A light hood has to close a robot's outer arm. Datum: the elbow axis at the arm's rim, x forward. Its edge sits in a rubber trim 3 mm up, following a 48 mm radius at x 350 and 59 mm radii at x −20, y ±20. Motors reach 181 mm high at x 80 to 140. M5 supports end at 232 mm, at (−46, ±46) and (46, ±50); a tube for a clamping ring, M48, ends at 171 mm at x 350. Air joints, 12.5 mm wide, stand at x 154, y ±11 and ±33; two sockets and a button, up to 21 mm, at (76, 0), (102, 0) and (128, 10). It must lift off past a 55 mm cable elbow on the datum axis, whose conduit leads rearward. 300 a year.

This is a large, thin shell with little load, at a volume that doesn't justify an injection mould. I vacuum form it from ABS over a raised tool, with a 3 mm wall.

The process wants draft and wide edges: the sides lean 1.7° and the outer edges have a 10 mm radius. The roof is flat over the supports, as far as x 66, then curves down over the connectors towards the front. A round turret rises at the nose and rests on the tube at 171 mm.

The cable elbow would trap a closed shell. A slot 60 mm wide runs from x 60 back through the rear wall to the edge, and passes the 55 mm elbow with 2.5 mm each side. The hood alone would leave the arm open there: a separate strip, 59 mm wide, closes the slot round the elbow's foot and down to the edge, and stays on the arm when the hood is lifted.

Slot and openings are routed after forming: 15 mm for the air joints, 22 mm for sockets and button, 7.5 mm at the four supports and 48.5 mm at the turret.

The part in CadQuery (millimetres):

```python
"""Cover. Heights are from the robot's floor: the arm's rim, the brief's datum, is at z = 401."""

import math
import cadquery as cq


def polar(r, angle):
    return r * math.cos(math.radians(angle)), r * math.sin(math.radians(angle))


def pairs(*points):
    """Each point and its twin across the X axis."""
    return [(x, side * y) for x, y in points for side in (1, -1)]


def lean(height, angle):
    return height * math.tan(math.radians(angle))


ARM = 350
NOSE_R, REAR_R, REAR_AT = 44, 55, (-20, 20)
FRAME_Z1 = 401
POSTS = pairs((-46, 46), (65, 16))
COVER_Z0, COVER_Z1, COVER_OUT, COVER_T, COVER_DRAFT, COVER_EDGE = 404, 636, 4, 3, 1.7, 10
SLOPE_X, SLOPE_R = 66, 380
TURRET_Z, TURRET_R0, TURRET_R1, TURRET_FOOT, TURRET_EDGE, TURRET_BLEND = 575, 35, 31, 420, 5, 4
RING_THREAD = 48
SLOT_X = 60
SLOT_W = 60
SLOT_R = 6
AIR_ROW = (-33, -11, 11, 33)
AIR_AT, BUTTON_AT, TOOL_AT = [(154, y) for y in AIR_ROW], (128, 10), [(76, 0), (102, 0)]
COVER_BOLTS = POSTS[:2] + pairs((46, 50))
COVER_SCREW_HOLE = 7.5
SLEEVE_Z = 645
COVER_HOLES = [(RING_THREAD + 0.5, [(ARM, 0)]), (15, AIR_AT), (22, [BUTTON_AT, *TOOL_AT]), (COVER_SCREW_HOLE, COVER_BOLTS)]


def rounds(d, z0, z1, at):
    return cq.Workplane("XY", origin=(0, 0, z0)).pushPoints(at).circle(d / 2).extrude(z1 - z0)


def arm_2_plan(grow, z):
    """The outline of arm 2, `grow` outside the frame's wall, at height z."""
    (cx, cy), nose_r, rear_r = REAR_AT, NOSE_R + grow, REAR_R + grow
    side = 90 - math.degrees(math.atan2(cy, ARM - cx) + math.asin((REAR_R - NOSE_R) / math.hypot(cy, ARM - cx)))
    (nx, ny), (rx, ry), (mx, my) = polar(nose_r, side), polar(rear_r, side), polar(rear_r, (side + 180) / 2)
    nose, rear, back = pairs((ARM + nx, ny)), pairs((cx + rx, cy + ry)), pairs((cx - rear_r, cy))
    middle = pairs((cx + mx, cy + my))
    return (
        cq.Workplane("XY", origin=(0, 0, z))
        .moveTo(*nose[1])
        .threePointArc((ARM + nose_r, 0), nose[0])
        .lineTo(*rear[0])
        .threePointArc(middle[0], back[0])
        .lineTo(*back[1])
        .threePointArc(middle[1], rear[1])
        .close()
    )


def cover_body(wall=0, low=COVER_Z0):
    """The cover as a solid, or with `wall` the room in it."""
    high, radius = COVER_Z1 - wall, SLOPE_R - wall
    (mx, mz), (ex, ez) = polar(radius, 52.5), polar(radius, 15)
    slope_z = high - radius
    slope = (
        cq.Workplane("XZ")
        .moveTo(SLOPE_X, high)
        .threePointArc((SLOPE_X + mx, slope_z + mz), (SLOPE_X + ex, slope_z + ez))
        .lineTo(-ARM, slope_z + ez)
        .lineTo(-ARM, high)
        .close()
        .extrude(ARM, both=True)
    )
    turret = (
        cq.Workplane("XZ", origin=(ARM, 0, 0))
        .polyline([
            (0, TURRET_FOOT),
            (TURRET_R0 - wall, TURRET_FOOT),
            (TURRET_R1 - wall, TURRET_Z - wall),
            (0, TURRET_Z - wall),
        ])
        .close()
        .revolve(360, (0, 0), (0, 1))
        .faces(">Z")
        .edges()
        .fillet(TURRET_EDGE - wall)
    )
    # The line where the turret meets the slope
    turret_root = cq.selectors.BoxSelector(
        (ARM - TURRET_R0, -TURRET_R0, TURRET_FOOT),
        (ARM + TURRET_R0, TURRET_R0, TURRET_Z - 10),
        boundingbox=True,
    )
    return (
        arm_2_plan(COVER_OUT - wall + lean(COVER_Z0 - low, COVER_DRAFT), low)
        .extrude(high + 10 - low, taper=COVER_DRAFT)
        .intersect(slope)
        .edges()
        .filter(lambda e: e.BoundingBox().zmin > low + 1)
        .fillet(COVER_EDGE - wall)
        .union(turret)
        .edges(turret_root)
        .fillet(TURRET_BLEND + wall)
    )


def cover_slot():
    return (
        cq.Workplane("XY", origin=(0, 0, FRAME_Z1))
        .center(SLOT_X - ARM / 4, 0)
        .rect(ARM / 2, SLOT_W)
        .extrude(SLEEVE_Z - FRAME_Z1)
        .edges("|Z")
        .fillet(SLOT_R)
    )


def make_cover():
    """Screwed down on four standoffs, clamped at the turret, and held all round its rim by the trim."""
    cover = cover_body().cut(cover_body(COVER_T, COVER_Z0 - 1))
    for d, at in COVER_HOLES:
        cover = cover.cut(rounds(d, TURRET_Z - 10, COVER_Z1 + 1, at))
    return cover.cut(cover_slot())


result = make_cover()
```
